We need the floor and outer wall of the box that overhangs the left track of a tracked carrier. Measure x left from the hull's centreline, y forward from the rear wall and z up from the ground.

- Hull side: outer face at x 445, top edge at z 544.5.
- Roof edge: x 673.5, z 653.5.
- The end walls' inner faces slant from x 443.5 to 673.5: at the rear from y 1.5 to 52.5, at the front from y 1,922.5 to 1,847.5.
- Frames stand inside at y 267, 790 and 1,356. On rough ground each brings down 1.5 kN.
- The track runs below, between x 470 and 650, with lugs that reach z 508.

All joints must be watertight against mud and spray. The hull also needs a snap-in vent here, for a 12 mm hole, in the rear 300 mm and out of the rain. Mass matters. We build 40 a year.

Floor and wall meet along nearly 1.8 m, right beside the track's spray. I make them from one sheet with a single right-angle fold, so that edge has no seam to leak. DC01 steel, laser-cut and folded, welds readily to its neighbours.

The sheet is 1.5 mm thick and weighs about 7.3 kg; 2 mm would add 2.4 kg. The frames carry the load across, so the floor need not be stiff by itself. Its underside lies at z 543, which leaves 35 mm above the track.

Both ends of the floor are cut on the slant of the end walls. At the end walls and the roof the sheet stops at its neighbours' corners instead of lapping them, so the weld fills the vee between the cut edges and can be ground round. Along the hull side the floor's edge butts against the outer face, flush with its top edge, and takes a fillet weld from below.

The vent's 12 mm hole goes through the floor at x 465, y 190. It faces down, so rain cannot stand on it.

The part in CadQuery (millimetres):

```python
"""Left sponson. Here x points right, so the finished part lies at negative x; it is drawn at positive x and mirrored."""

import cadquery as cq

HALF_WIDTH, TUB_X, HULL_LENGTH = 675, 445, 1924
SPONSON_Z = 543
SHOULDER_Z = 655
REAR_SWEEP = 51
NOSE_SWEEP = 75
SKIN = 1.5  # hull sheet
VENT_AT = (465, 190)
VENT_HOLE = 12

WALL_X, EDGE_X, REAR_Y, FRONT_Y = TUB_X - SKIN, HALF_WIDTH - SKIN, SKIN, HULL_LENGTH - SKIN
LEDGE_Z = SPONSON_Z + SKIN
EDGE_Z = SHOULDER_Z - SKIN
EDGE_REAR, EDGE_FRONT = REAR_Y + REAR_SWEEP, FRONT_Y - NOSE_SWEEP
BEND_X, BEND_Z = EDGE_X - SKIN, LEDGE_Z + SKIN  # axis of the bend, inner radius SKIN

lap = SKIN / (EDGE_X - WALL_X)
ledge = (
    cq.Workplane("XY", origin=(0, 0, SPONSON_Z))
    .polyline([
        (TUB_X, REAR_Y + lap * REAR_SWEEP),
        (BEND_X, REAR_Y + (1 - lap) * REAR_SWEEP),
        (BEND_X, FRONT_Y - (1 - lap) * NOSE_SWEEP),
        (TUB_X, FRONT_Y - lap * NOSE_SWEEP),
    ])
    .close()
    .extrude(SKIN)
)

# the upright edge and its bend, square at both ends
edge = (
    cq.Workplane("XZ", origin=(0, EDGE_FRONT, 0))
    .moveTo(EDGE_X, EDGE_Z)
    .lineTo(HALF_WIDTH, EDGE_Z)
    .lineTo(HALF_WIDTH, BEND_Z)
    .radiusArc((BEND_X, SPONSON_Z), 2 * SKIN)
    .lineTo(BEND_X, LEDGE_Z)
    .radiusArc((EDGE_X, BEND_Z), -SKIN)
    .close()
    .extrude(EDGE_FRONT - EDGE_REAR)
)

vent = (
    cq.Workplane("XY", origin=(0, 0, SPONSON_Z))
    .center(*VENT_AT)
    .circle(VENT_HOLE / 2)
    .extrude(6, both=True)
)

result = ledge.union(edge).cut(vent).mirror("YZ")
```
